Please design the arm for the front left and rear right corners of a quadcopter; 600 a year. From the frame's centre, x runs sideways and y fore or aft, both outward.

Two plates clamp the root, 6 mm apart, out to 34.5 mm along the arm. M3 screws pass at (9, 7.5), (13.5, 26.5) and (18.5, 0); the neighbouring arm, beyond y = 0, shares the last. A fixed cross-shaped key has legs 5 mm wide reaching 9 mm along both axes. A 6.6 mm damper stands at (15.25, 15.25). With the screws out, the arm must slide off sideways.

The motor axis is at (84.5, 75): four M3 screws on a 16 mm circle, 45 degrees to the arm, and a 7 mm central relief. Thrust is 14.5 N upward. A soft foot below has 7 mm bosses rising to 1.8 mm under the top face at the outer screws, a 5.3 mm hexagonal peg 15 mm past the axis, and a cup for a pointed nose 11.6 mm wide that ends 22 mm past the axis. Wires lie on top. Keep it light.

Thrust bends the arm most where the plates let go: 14.5 × 78.5 = 1.14 N m. I mill it from 7075, 6 mm thick to fill the gap between the plates and 10.5 mm wide, and hollow it from below, so the top stays smooth for the wires.

A 1 mm skin remains on top. The side walls thin from about 3.5 mm near the plates to 1 mm near the motor, as the moment falls. An open channel twists easily, so four diagonal braces, 0.8 mm thick, cross it.

Under the motor the floor is 1.8 mm, which gives the foot's bosses their room. A hexagonal window, 5.8 mm across flats, takes the foot's peg with 0.25 mm of play a side.

The root is notched round the key, and the damper sits in a 7.2 mm slot that opens towards the centreline. Both let the arm leave sideways. A 0.1 mm setback along the seam keeps it off its neighbour.

The part in CadQuery (millimetres):

```python
"""Mirrored arm."""

import math
import cadquery as cq

MOTOR_X, MOTOR_Y = 84.5, 75
REACH = math.hypot(MOTOR_X, MOTOR_Y)
SWEEP = math.degrees(math.atan2(MOTOR_Y, MOTOR_X))
ARM_T = 6
M3_CLEAR = 3.2
POST_X, POST_Y = 13.5, 26.5
ROOT_SCREW = (9, 7.5)
SEAM_SCREW_X = 18.5
STACK = 30.5  # standard 30.5 x 30.5 stack
ARM_W, ARM_NECK, WAIST_X, WAIST_R = 10.5, 38, 24.5, 32
SEAM = 0.1
KEY_W = 5
KEY_REACH = 9
ARM_TIP = [(-16, ARM_W / 2, 14), (-9.5, 10.3, 1.5), (10, 10.5, 1.5), (11.8, 8.6, 1), (11.8, 5.8, 1.3), (18.6, 5.8, 0.8), (22, 0, 0.8)]
ARM_SHOULDER = [(19.5, 30.5, 3), (9.5, 30.5, 3), (9.5, 22.5, 3)]  # rows are (x, y, corner radius)
TIP_HEX_AT, TIP_HEX, TIP_HEX_R = 15, 5.8, 1.3
MOTOR_CIRCLE, SHAFT_RELIEF = 16, 7  # standard 16 x 16 motor face, measured through its centre
DAMPER_ROOM = 7.2
SKIN, POCKET_R, ARM_BEVEL, MOTOR_FLOOR, BRACE_T = 1, 1.5, 0.4, 1.8, 0.8
ARM_ZIGZAG = [(46, -2.1), (46, 2.1), (58, 3.1), (67, -3.7), (77, 4.3), (88, -4.65), (99.6, 4.65), (99.6, -4.65)]  # the middle of the braces that stiffen the channel against twist
MOTOR_POCKET = [(-13, 5.4, POCKET_R), (-9, 9.3, POCKET_R), (9.3, 9.4, POCKET_R), (10.6, 8, POCKET_R)]
ROOT_POCKETS = [[(12.4, 3.2), (23, 3.2), (23.3, 7.5), (21, 10.4), (12.4, 10.4)], [(16.8, 20.3), (21.5, 20.3), (22.5, 28.5), (16.8, 29)]]  # rows are (x, y)


def turned(u, v, angle):
    a = math.radians(angle)
    return u * math.cos(a) - v * math.sin(a), u * math.sin(a) + v * math.cos(a)


def both_edges(half, shift=0):
    """The rows of one edge of an arm or foot out to its point, and back along the other."""
    return [(u + shift, -v, r) for u, v, r in half[:-1]] + [(u + shift, v, r) for u, v, r in reversed(half)]


def both_walls(half, shift=0):
    """The rows of one wall of a pocket in an arm, and back along the other."""
    return [(u + shift, -v, r) for u, v, r in half] + [(u + shift, v, r) for u, v, r in reversed(half)]


def hexagon(flats, radius, at=(0, 0)):
    return [(at[0] + dx, at[1] + dy, radius) for dx, dy in (turned(flats / math.sqrt(3), 0, 60 * k) for k in range(6))]


def profile(rows):
    """A flat outline through rows of (u, v, corner radius)."""
    if sum(a[0] * b[1] - a[1] * b[0] for a, b in zip(rows, [*rows[1:], rows[0]])) < 0:
        rows = rows[::-1]
    outline = cq.Sketch().polygon([row[:2] for row in [*rows, rows[0]]])
    for u, v, radius in rows:
        if radius:
            outline = outline.reset().vertices(cq.selectors.NearestToPointSelector((u, v, 0))).fillet(radius)
    return cq.Workplane("XY").placeSketch(outline.reset())


def arm_outline():
    side, end = KEY_W / 2 + 2 * SEAM, KEY_REACH + 2 * SEAM
    near, far = (STACK - DAMPER_ROOM) / 2, (STACK + DAMPER_ROOM) / 2
    fork = [(STACK / 2, far, 0), (STACK / 2, near, 0), (SEAM, near, 0.5)]
    root = [*ARM_SHOULDER, *fork, (SEAM, end, 0.5), (side, end, 1.4), (side, side, 1.6), (end, side, 1.4), (end, SEAM, 0.5), (WAIST_X, SEAM, 0)]
    waist_u = (WAIST_X - ARM_W / 2 * math.sin(math.radians(SWEEP))) / math.cos(math.radians(SWEEP))
    return profile([(waist_u, -ARM_W / 2, WAIST_R - 1), *both_edges(ARM_TIP, REACH), (ARM_NECK, ARM_W / 2, 4), *[(*turned(x, y, -SWEEP), r) for x, y, r in root]])


def make_arm():
    """Lies along x from the frame's centre, a braced channel that is open below. With three screws out it slides sideways off the key and its stack damper."""
    arm = (
        arm_outline().extrude(ARM_T)
        .cut(profile(hexagon(TIP_HEX, TIP_HEX_R, (REACH + TIP_HEX_AT, 0))).extrude(ARM_T))
        .faces(">Z").edges().chamfer(ARM_BEVEL)
    )
    for rows in [ARM_ZIGZAG[:4], *[ARM_ZIGZAG[k:k + 3] for k in range(2, len(ARM_ZIGZAG) - 2)]]:
        bay = (
            cq.Workplane("XY")
            .polyline(rows).close()
            .offset2D(-BRACE_T / 2, "intersection")
            .extrude(ARM_T - SKIN)
            .edges("|Z").fillet(POCKET_R)
        )
        arm = arm.cut(bay)
    for rows in ROOT_POCKETS:
        arm = arm.cut(profile([(*turned(x, y, -SWEEP), POCKET_R) for x, y in rows]).extrude(ARM_T - SKIN))
    arm = arm.cut(profile(both_walls(MOTOR_POCKET, REACH)).extrude(ARM_T - MOTOR_FLOOR))

    motor_screws = [(REACH + dx, dy) for dx, dy in (turned(MOTOR_CIRCLE / 2, 0, 45 + 90 * k) for k in range(4))]
    root_screws = [turned(x, y, -SWEEP) for x, y in (ROOT_SCREW, (POST_X, POST_Y), (SEAM_SCREW_X, 0))]
    return (
        arm
        .pushPoints([(REACH, 0)]).circle(SHAFT_RELIEF / 2).cutThruAll()
        .pushPoints(motor_screws + root_screws).circle(M3_CLEAR / 2).cutThruAll()
        .pushPoints([turned(STACK / 2, STACK / 2, -SWEEP)]).circle(DAMPER_ROOM / 2).cutThruAll()
    )


result = make_arm().mirror("XZ")
```
